Each side of our robot's head carries a flat blade like an aerial, purely for character. The owner should be able to set it at any angle, and it should stay there.

It sits between two round parts on the ear's axis. The inner one is a disc 54 mm across with a peg 9.7 mm across and 5 mm high. The outer one is a flat cap 22 mm across, drawn toward the disc by one screw through the middle. The same part should serve left and right.

The blade lies some 70 mm out from the head's middle. Behind the head stands a backpack that reaches 82 mm to each side. Its top is 79 mm below the ear's axis at the front edge, 50 mm behind that axis, and rises to 57 mm below it at 108 mm behind. The head turns 75° and nods 25° each way.

No load but its own weight and the odd touch. Indoors, orange, 60 a year.

To stay at any angle the blade must be squeezed between disc and cap. It is 5.5 mm thick against the peg's 5 mm, so the cap presses on the blade and never lands on the peg. A 10 mm hole turns on the peg with 0.15 mm of play a side.

Friction has little to hold. Even solid, the blade weighs about 13 g with its centre some 22 mm out, which is 0.003 N m when it lies level.

The shape is a round hub of 30 mm, from which the blade runs out to a slanted tip. With its corner rounded, the tip is 62.6 mm from the axis. The corners along the blade are rounded by 4 mm. It is flat on both faces, so turned over it fits the other ear.

The backpack sets the blade's length. Pointed down and back with the head straight, a blade drawn 110 mm long would run some 12 mm into the pack, whose rounded edge is about 95 mm from the ear's axis. With the head turned and tipped back, the pack comes within about 65.5 mm. So BLADE_L is 65 mm, and the tip clears the pack by about 3 mm at the worst.

It is printed in PLA, lying flat, with no supports, then painted.

The part in CadQuery (millimetres):

```python
"""Ear blade. An aerial-like blade on each ear, clamped at any angle by the ear screw."""

import cadquery as cq

BLADE_L = 65  # the tip clears the backpack however the blade and the head are turned
BLADE_T = 5.5
BLADE_HUB = 30
BLADE_W = 32
EAR_PIVOT_D = 10

blade = (
    cq.Workplane("XY")
    .polyline([
        (0, -BLADE_HUB / 2 + 1),
        (BLADE_L, -BLADE_HUB / 2 + 1),
        (BLADE_L - 14, BLADE_W / 4),
        (38, BLADE_W - BLADE_HUB / 2),
        (0, BLADE_HUB / 2 - 1),
    ])
    .close()
    .extrude(BLADE_T)
    .edges("|Z").edges("not <X")
    .fillet(4)
    .union(cq.Workplane("XY").circle(BLADE_HUB / 2).extrude(BLADE_T))
    .cut(cq.Workplane("XY").circle(EAR_PIVOT_D / 2).extrude(BLADE_T))
)

result = blade
```
